Behind the foot of an industrial arm, this housing shelters the cables between a plug panel and the foot's interior, against dust and splashing water. Measured from the foot's underside and centre line, the foot's rear face, 300 wide between heights 14 and 162, offers M10 threads at (±126, 50) and (±126, 130) round a 200 × 90 window centred at height 90; the panel, a 526 × 194 sheet with M6 holes at ±254 and heights 26, 109 and 192, stands no more than 130 mm behind that face, and its battery box reaches 45 mm inwards beside cables of 12 mm that must turn toward the window. A stop lever swings overhead with its underside at 212, the cabinet's earth lead ends here on an M6 screw, and the yearly need is 400.

Little force acts here, so weight and tightness decide: one aluminium casting has no seams to seal. Four hundred a year suits a sand pattern.

The box is 530 wide and 121.5 deep. Its top at 208 stays 4 mm under the lever. Top and bottom walls are 9 mm, while the side walls are 22 mm, because all six panel screws stand in them. The floor against the foot is 12 mm thick, with the same window as the foot and spot faces for the M10 heads.

That leaves 109.5 mm of depth inside. Behind the battery box some 64 mm remain for the cables to turn. The room opens toward the panel with 1.5° of draft and rounded corners, so the pattern draws straight out. The earth screw has an M6 thread in the floor, on bare metal. This thread runs right through and comes out in the open, 10 mm above the edge of the foot's rear face, so the screw must go in with thread lock to keep water out.

CAD program (build123d, mm):

```python
"""Connector box. Z counts from the foot's underside, and X runs forward from the foot's centre, so the foot's rear face lies at X = -350."""

import math
from collections import namedtuple
from functools import cache
from build123d import *

CUT = Mode.SUBTRACT
ON_AXIS = (0, 0)
PITCH = {3: 0.5, 4: 0.7, 5: 0.8, 6: 1, 8: 1.25, 10: 1.5, 12: 1.75, 16: 2, 20: 2.5}
TAP_DRILL = {3: 2.5, 4: 3.3, 5: 4.2, 6: 5, 8: 6.8, 10: 8.5, 12: 10.2, 16: 14, 20: 17.5}
CLEARANCE = {3: 3.2, 4: 4.5, 5: 5.5, 6: 6.6, 8: 9, 10: 11, 12: 13.5, 16: 17.5, 20: 24}
COUNTERBORE = {5: 10, 6: 11, 8: 14, 10: 17, 12: 20, 16: 26, 20: 38}
LEAD_IN = 1  # chamfer at the mouth of a milled seat
Hole = namedtuple("Hole", "at along d depth size thread sink reamed", defaults=(0, 0, 0, False))


def point(axis, u, v, level):
    return {"X": (level, u, v), "Y": (u, level, v), "Z": (u, v, level)}[axis]


def grid(us, vs):
    return [(u, v) for u in us for v in vs]


def rectangle(u0, u1, v0, v1):
    return [(u0, v0), (u1, v0), (u1, v1), (u0, v1)]


def tapped(axis, spots, level, way, size, thread, depth=None):
    """Tapped holes in a face that looks along way; blind ones are drilled three pitches deeper."""
    return [Hole(point(axis, *s, level), point(axis, 0, 0, -way), TAP_DRILL[size], depth or thread + math.ceil(3 * PITCH[size]), size, thread) for s in spots]


def passing(axis, spots, level, way, size, depth, sink=0):
    """Clearance holes for screws, with a counterbore or spot face of depth sink."""
    return [Hole(point(axis, *s, level), point(axis, 0, 0, -way), CLEARANCE[size], depth, size, 0, sink) for s in spots]


BASE_X = 348
REAR_FACE = -BASE_X - 2
REAR_WINDOW = rectangle(-100, 100, 45, 135)
REAR_SPOTS = grid((-126, 126), (50, 130))
BOX_END = -471.5
BOX_WALL = 9
BOX_FLOOR = 12
BOX_OUTLINE, BOX_ROOM = rectangle(-265, 265, 10, 208), rectangle(-243, 243, 10 + BOX_WALL, 208 - BOX_WALL)
PANEL_SPOTS = grid((-254, 254), (26, 109, 192))
BOX_BOLT_HOLES = passing("X", REAR_SPOTS, REAR_FACE - BOX_FLOOR, -1, 10, BOX_FLOOR, 2)
EARTH_SPOT = (160, 172)
BOX_HOLES = BOX_BOLT_HOLES + tapped("X", PANEL_SPOTS, BOX_END, -1, 6, 12) + tapped("X", [EARTH_SPOT], REAR_FACE, 1, 6, BOX_FLOOR, BOX_FLOOR)


def plane(axis, level=0, centre=ON_AXIS):
    return Plane(point(axis, *centre, level), point(axis, 1, 0, 0), {"X": (1, 0, 0), "Y": (0, -1, 0), "Z": (0, 0, 1)}[axis])


def outline(points, r=0):
    """A polygon with corners of radius r; a point's third number is a radius of its own."""
    with BuildSketch(mode=Mode.PRIVATE) as sketch:
        Polygon(*[p[:2] for p in points], align=None)
        for p in points:
            if radius := p[2] if len(p) > 2 else r:
                fillet(sketch.vertices().sort_by_distance((*p[:2], 0))[0], radius)
    return sketch.sketch


def prism(axis, points, start, end, r=0, draft=0, edge=0, both=False, inset=0):
    """An outline extruded from start to end, with draft, and its far (or both) edges rounded."""
    way = Vector(point(axis, 0, 0, 1 if end > start else -1))
    with BuildPart(mode=Mode.PRIVATE) as part:
        with BuildSketch(plane(axis, start)):
            add(outline(points, r))
            if inset:
                offset(amount=-inset)
        extrude(amount=abs(end - start), dir=way, taper=draft)
        if edge:
            ends = part.faces().filter_by(Axis((0, 0, 0), way)).sort_by(Axis((0, 0, 0), way))
            fillet([e for f in ([ends[0], ends[-1]] if both else ends[-1:]) for e in f.edges()], edge)
    return part.part


def revolved(axis, centre, points, r=0):
    """(radius, level) points turned about an axis."""
    across, along = Vector(point(axis, 1, 0, 0)), Vector(point(axis, 0, 0, 1))
    with BuildPart(mode=Mode.PRIVATE) as part:
        with BuildSketch(Plane(point(axis, *centre, 0), across, across.cross(along))):
            add(outline(points, r))
        revolve(axis=Axis(point(axis, *centre, 0), along))
    return part.part


def filled(points):
    return [(0, points[0][1]), *points, (0, points[-1][1])]


def seat_room(seat, stock=0):
    """What a seat takes away; with stock, what its core leaves free."""
    level = lambda depth: seat.level - seat.way * depth
    first = seat.steps[0][0] / 2
    points = [(first - stock, level(-stock))] if stock else [(first + LEAD_IN, level(0)), (first, level(LEAD_IN))]
    for (d, depth), after in zip(seat.steps, [*seat.steps[1:], None]):
        points.append((d / 2 - stock, level(depth - stock * bool(after))))
        if after:
            points.append((after[0] / 2 - stock, level(depth - stock)))
    return revolved(seat.axis, seat.centre, filled(points))


def bore(seats):
    for seat in seats:
        add(seat_room(seat), mode=CUT)


def drill(holes):
    """Threads stand plain at their major diameter."""
    tools = []
    for h in holes:
        wide = [(h.size / 2, 0), (h.size / 2, h.thread)] if h.thread else [(COUNTERBORE[h.size] / 2, 0), (COUNTERBORE[h.size] / 2, h.sink)] if h.sink else []
        start = wide[-1][1] if wide else 0
        narrow = [(h.d / 2, start), (h.d / 2, h.depth)] * (h.depth > start)
        tools.append(Plane(h.at, z_dir=h.along) * hole_room(tuple(wide + narrow)))
    add(tools, mode=CUT)


@cache
def hole_room(points):
    return revolved("Z", ON_AXIS, filled(list(points)))


def connector_box_casting():
    with BuildPart() as part:
        add(prism("X", BOX_OUTLINE, BOX_END, REAR_FACE, r=14, draft=1))
        add(prism("X", BOX_ROOM, BOX_END, REAR_FACE - BOX_FLOOR, r=14, draft=1.5, edge=5), mode=CUT)
        add(prism("X", REAR_WINDOW, REAR_FACE - BOX_FLOOR, REAR_FACE, r=20, draft=3), mode=CUT)
    return part.part


casting = connector_box_casting()
seats = []
holes = BOX_HOLES

with BuildPart() as part:
    add(casting)
    bore(seats)
    drill(holes)

result = part.part
```
